- Seals the gap between the fixed chassis of a window cleaning robot and a wheel that turns below it, so that 2.8 kPa of suction isn't lost.
- Chassis side: a flat face with two round ridges, 1.5 deep, which leave a groove from 79.8 to 86.2 mm in diameter.
- Wheel side: a PTFE film, 80 to 86 in diameter and 0.5 thick, fixed to this part and sliding on the wheel. The film's upper face lies 2.5 mm below the chassis face.
- The wheel turns at 15 rpm both ways. Drag on it: at most 0.1 N m.
- Damp air, some dust.
- 100,000 a year.

A low drag asks for a very soft seal that still follows a wheel which isn't quite flat. Closed-cell EPDM sponge does both and doesn't soak up water. Its shape is a flat ring, so it is cut from sheet on a steel-rule die.

The ring is 80 by 86 mm, which leaves 0.1 mm to each ridge, and it is glued into the groove. I make it 3 mm thick for a gap of 2.5. That squeezes it by 0.5 mm, or 17%, and leaves some travel both ways for tolerances.

The sponge presses with 15 kPa at a quarter of its thickness. On 782 mm² that is 12 N at the most. With a friction of about 0.1 for the film, at a radius of 41.5 mm, the drag stays near 0.05 N m, half of what is allowed.

The model, in FreeCAD:

```python
"""Wheel seal. Soft closed-cell EPDM sponge, 15 kPa at a quarter of its thickness. Squeezed by 0.5, it presses with 10 N."""

import FreeCAD as App
import Part
from FreeCAD import Vector

SEAL_R0 = 40
SEAL_R1 = 43
SEAL_T = 3

bore = 2 * SEAL_R0
outside = 2 * SEAL_R1
thickness = SEAL_T

seal = Part.makeCylinder(outside / 2, thickness)
result = seal.cut(Part.makeCylinder(bore / 2, thickness))

Part.show(result)
```
